Under the lower bearing of a miniature motor, a spring clip keeps the shaft from lifting out. The clip is 2.9 mm across, wider than the bearing's turning inner ring, so something must stand between them that touches the inner ring alone.

The inner ring is 2.4 mm across with a 1.5 mm bore; the fixed outer part begins right beside it. The shaft is 1.49 mm there. With the shaft fully down, the clip's upper face lies 0.28 mm below the ring, and the play left over should be 0.05 to 0.12 mm. In flight the load is under 1 N; pulling off the propeller brings 25 N. The piece goes on over the shaft's end before the clip. Quantity: 120,000 a year.

A flat ring does the job, pierced and blanked from brass strip. C260 blanks cleanly at this thickness and does not rust beside the bearing.

It is 0.2 mm thick. Of the 0.28 mm between bearing and clip that leaves 0.08 mm of play, in the middle of the range.

The outside is 2.3 mm, 0.05 mm inside the inner ring's edge all round when centred. The 1.6 mm bore drops over the 1.49 mm shaft without care, and lets the washer shift by only 0.055 mm, so it stays practically within the ring. A 25 N pull on the remaining 2.1 mm² is 12 MPa, far below what brass bears.

The part in OpenSCAD (millimetres):

```openscad
// Thrust washer.

$fn = 96;

washer_d = 2.3;
washer_bore = 1.6;
washer_t = 0.2;

linear_extrude(height = washer_t)
    difference() {
        circle(d = washer_d);
        circle(d = washer_bore);
    }
```
